The forearm cuff of a wearable arm is a clear plastic tube, 100 mm outside. At its front mouth we need the piece that joins the cuff's two straps to the two side plates carrying the hand. We make one a year.

Datum: the tube's axis and its front end. The straps lie on opposite sides of the tube, 20 mm wide, with their outer faces 55 mm from the axis. Each has four M4 threads, 5 and 15 mm behind the front end and 5 mm above and below the middle. The side plates are 5 mm thick, with their inner faces 58 mm from the axis. The M4 screws are 12 mm long and go through plate and part into the strap.

The hand's weight and a tug at its fingertips give up to 10 N m, shared by both sides. The tube must not be squeezed.

The part fills the 3 mm between strap and side plate and keeps both sides at the right distance round the tube. I mill it as one closed ring, 20 mm long, from aluminium 6061-T6, and anodise it black.

The bore is 101.2 mm. That leaves 0.6 mm all round the tube, so the screws clamp plate, ring and strap, and never the plastic. Two slots inside, 26 mm high, take the straps; their 3.1 mm corners suit a 6 mm cutter. Outside, the 122 mm ring is cut to flats 116 mm apart for the plates. Above and below the wall is 10.4 mm.

Eight plain 4.5 mm holes pass the screws. With 5 N m a side on four screws, 7.1 mm from their centre, each takes about 177 N. On 3 mm of aluminium that is about 15 MPa of bearing pressure, if friction doesn't hold the joint first.

The model, in build123d:

```python
"""Front ring. Round the cuff's mouth: slots inside for the straps, flats outside for the side plates.

X is the tube's axis and points out of its mouth; the tube's front end lies at x = -78. The straps lie at +Y and -Y.
"""

import math
from collections import namedtuple
from build123d import *

PITCH = {2: 0.4, 2.5: 0.45, 3: 0.5, 4: 0.7, 5: 0.8, 6: 1}  # ISO metric coarse
CLEAR = {2: 2.2, 2.5: 2.7, 3: 3.4, 4: 4.5, 5: 5.5}
DRILL_POINT = 118
HOOP_IN = 54
HOOP_T = 4
CUFF_D = 100
RING_X, RING_D, RING_PLAY, RING_SLOT_W = (-98, -78), 122, 1.2, 24
RING_SCREWS = [(x, z) for x in (-93, -83) for z in (-5, 5)]
BAND_T = 1
STRAP_T = 4
UP = (Align.CENTER, Align.CENTER, Align.MIN)
SIDES = (1, -1)
HOOP_OUT = HOOP_IN + HOOP_T
STRAP_IN = CUFF_D / 2 + BAND_T
STRAP_OUT = STRAP_IN + STRAP_T


def facing(at, way, x_dir=None):
    """A place at a point, with its Z along way."""
    return Location(Plane(origin=at, x_dir=x_dir, z_dir=way))


Bore = namedtuple("Bore", "kind at way d depth sink blind")


def drilled(at, way, d, depth, sink=0):
    return Bore("drill", at, way, d, depth, sink, False)


def pilot(bore):
    """Diameter and full depth of the drill that goes before a tap or reamer."""
    if bore.kind == "tap":
        return round(bore.d - PITCH[bore.d], 2), bore.depth + 2 * PITCH[bore.d] * bore.blind
    return (round(bore.d - 0.19, 1), bore.depth + bore.blind) if bore.kind == "ream" else (bore.d, bore.depth)


def rod(at, way, d, long, mode=Mode.ADD):
    with Locations(facing(at, way)):
        Cylinder(d / 2, long, align=UP, mode=mode)


def cut(bores):
    for bore in bores:
        rod(bore.at, bore.way, bore.d, bore.depth, Mode.SUBTRACT)
        with Locations(facing(bore.at, bore.way)):
            if bore.sink:
                Cone(bore.sink / 2, bore.d / 2, (bore.sink - bore.d) / 2, align=UP, mode=Mode.SUBTRACT)
            if bore.blind:
                d, depth = pilot(bore)
                Cylinder(d / 2, depth, align=UP, mode=Mode.SUBTRACT)
                with Locations((0, 0, depth)):
                    Cone(d / 2, 0, d / 2 / math.tan(math.radians(DRILL_POINT / 2)), align=UP, mode=Mode.SUBTRACT)


RING_BORES = [drilled((x, side * HOOP_OUT, z), (0, -side, 0), CLEAR[4], HOOP_OUT - STRAP_OUT) for x, z in RING_SCREWS for side in SIDES]

with BuildPart() as ring:
    with BuildSketch(Plane.YZ.offset(RING_X[0])):
        Circle(RING_D / 2)
        Rectangle(2 * HOOP_OUT, RING_D + 2, mode=Mode.INTERSECT)
        Circle((CUFF_D + RING_PLAY) / 2, mode=Mode.SUBTRACT)
        RectangleRounded(2 * STRAP_OUT, RING_SLOT_W + 2, 3.1, mode=Mode.SUBTRACT)
    extrude(amount=RING_X[1] - RING_X[0])
    cut(RING_BORES)

result = ring.part
```
